- Lever that moves a robot's forearm through a rod. Datum: hub axis and hub seat; depths run away from the driving hub.
- The driving hub has a 120 mm spigot, 5 mm long. It passes six M16 on a 160 mm circle, two of them on the lever's centre line. On the same circle are two M8 for assembly, opposite each other and 30 degrees off that line, the one toward the rod pin below it, and two 12 mm pins, square to the line. Grease stands round the bolts.
- Rod pin: 35 mm, 300 mm from the hub axis, clamped over a width from 2 mm proud of the seat to 54 mm deep.
- Peak torque 3900 N m. The rod pulls up to 31 kN, centred 92 mm deep: 13 kN square to the lever and 28 kN along it.
- A rubber buffer meets the underside 200 mm out, 55 mm below the centre line, on a slope of 10.5 degrees.
- An 8 mm gauge pin passes 185 mm out.
- Room: a slot from 7 mm proud to 59 mm deep, 226 mm across at the hub.
- 300 a year.

The rod pulls beside the lever, and that governs the section. The lever's middle is 26 mm deep, so 28 kN acts 66 mm off and bends it sideways by 1.85 kN m. Two edge flanges of about 42 x 20 mm see roughly 160 MPa from that bending alone. Grey iron is too brittle for that, so I take ductile iron.

At 300 a year a split sand pattern suits the shape. Pockets from both sides leave a 14 mm web between the flanges, and the hub is cored through. The web carries the gauge hole and four fixture holes.

The hub is 210 mm across, which leaves 8 mm all round in the slot and room for an O-ring groove on each side of the bolt circle. The M16 threads are 32 mm deep, two diameters. Hub seat, pin holes, gauge hole and rod-pin bore are cut in one set-up, because their relation sets the forearm's angle.

The model, in CadQuery:

```python
"""Crank. y is the hub axis, and x runs to the rod pin. The hub seat lies at y = 56, and depth runs from there toward -y."""

import math
import cadquery as cq


def polar(radius, angle):
    return radius * math.cos(math.radians(angle)), radius * math.sin(math.radians(angle))


def ring(circle, count, start=0):
    """Places on a bolt circle."""
    return [polar(circle / 2, start + 360 * k / count) for k in range(count)]


def corners(x, y, centre=(0, 0)):
    """Four places, x and y to each side of a centre."""
    return [(centre[0] + i * x, centre[1] + j * y) for i, j in ((1, 1), (-1, 1), (-1, -1), (1, -1))]


PITCH = {3: 0.5, 4: 0.7, 5: 0.8, 6: 1, 8: 1.25, 10: 1.5, 12: 1.75, 16: 2, 20: 2.5}
TAP_DRILL = {3: 2.5, 4: 3.3, 5: 4.2, 6: 5, 8: 6.8, 10: 8.5, 12: 10.2, 16: 14, 20: 17.5}
CLEAR = {3: 3.4, 4: 4.5, 5: 5.5, 6: 6.6, 8: 9, 10: 11, 12: 13.5, 16: 17.5, 20: 22}
O_WIDTH = 4
O_DEPTH = 2.3
DOWEL = (12, 40)
DOWEL_DEPTH = 20
MASTER_PIN = 8  # H7: a gauge pin through two links sets an axis to a known angle
CRANK_L = 300
MASTER_R = 185
RV_SPIGOT = 120
RV_BOLTS = ring(160, 6)
RV_SEALS = (128, 184)  # an O-ring to each side of the driving hub's bolts
RV_DOWELS = ring(160, 2, 90)
HUB_SCREWS = ring(160, 2, 30)
CRANK_Y, CRANK_D, CRANK_CORE, CRANK_EYE, CRANK_EYE_Y = (4, 56), 210, 104, 84, (2, 58)
CRANK_TOOLING = corners(42, 14, (185, 0))  # the fixture's screws pass here
CRANK_LEVER = [(20, -88), (CRANK_L, -36), (CRANK_L, 36), (20, 88)]
ROD_BEARING = (35, 62, 18)


def tap(body, plane, places, d, depth):
    """Blind threads, drilled two and a half pitches deeper."""
    return (
        body.copyWorkplane(plane)
        .pushPoints(places)
        .cboreHole(TAP_DRILL[d], d, depth, depth=depth + 2.5 * PITCH[d])
    )


def side(y, out):
    """The face at y that looks along out * y."""
    return cq.Workplane(cq.Plane(origin=(0, y, 0), xDir=(1, 0, 0), normal=(0, out, 0)))


CRANK_MID = sum(CRANK_Y) / 2


def crank_half(way, hub, eye):
    """The casting to one side of its parting plane, with draft away from it."""
    outer, inner = (">Y", "<Y") if way > 0 else ("<Y", ">Y")
    lever_y = hub - way * 5
    lever = (
        side(CRANK_MID, way)
        .polyline(CRANK_LEVER)
        .close()
        .extrude(abs(lever_y - CRANK_MID), taper=2)
        .faces(outer)
        .edges()
        .fillet(4)
    )
    recess = (
        cq.Sketch()
        .polygon([(122, -48), (248, -26), (248, 26), (122, 48), (122, -48)])
        .vertices()
        .fillet(12)
    )
    pocket = (
        side(lever_y, -way)
        .placeSketch(recess)
        .extrude(abs(lever_y - CRANK_MID) - 7, taper=4)
        .faces(inner)
        .edges()
        .fillet(4)
    )
    hub_boss = side(CRANK_MID, way).circle(CRANK_D / 2).extrude(abs(hub - CRANK_MID), taper=2)
    eye_boss = (
        side(CRANK_MID, way)
        .pushPoints([(CRANK_L, 0)])
        .circle(CRANK_EYE / 2)
        .extrude(abs(eye - CRANK_MID), taper=2)
    )
    return lever.cut(pocket).union(hub_boss).union(eye_boss)


crank = crank_half(-1, CRANK_Y[0], CRANK_EYE_Y[0]).union(crank_half(1, CRANK_Y[1], CRANK_EYE_Y[1]))
for way in (-1, 1):
    crank = crank.cut(side(CRANK_MID + way * 32, -way).circle(CRANK_CORE / 2).extrude(32, taper=3))

web = side(CRANK_MID + 7, 1)
seat = side(CRANK_Y[1], 1)

crank = crank.copyWorkplane(web).pushPoints(CRANK_TOOLING).hole(CLEAR[6], 14)

# A seat with a lead-in at its mouth
spigot = (
    cq.Workplane("XY", origin=(0, CRANK_Y[1], 0))
    .polyline([(0, 0), (RV_SPIGOT / 2 + 1, 0), (RV_SPIGOT / 2, -1), (RV_SPIGOT / 2, -6), (0, -6)])
    .close()
    .revolve(360, (0, 0, 0), (0, 1, 0))
)
crank = crank.cut(spigot)

crank = tap(crank, seat, RV_BOLTS, 16, 32)
crank = tap(crank, seat, HUB_SCREWS, 8, 18)
crank = crank.copyWorkplane(seat).pushPoints(RV_DOWELS).hole(DOWEL[0], DOWEL_DEPTH + 1)
crank = crank.copyWorkplane(web).pushPoints([(MASTER_R, 0)]).hole(MASTER_PIN, 14)
for seal in RV_SEALS:
    crank = crank.cut(
        side(CRANK_Y[1], 1).circle(seal / 2 + O_WIDTH).circle(seal / 2).extrude(-O_DEPTH)
    )
crank = (
    crank.copyWorkplane(side(CRANK_EYE_Y[0], -1))
    .pushPoints([(CRANK_L, 0)])
    .cskHole(ROD_BEARING[0], ROD_BEARING[0] + 1, 90, depth=60)
)

result = crank
```
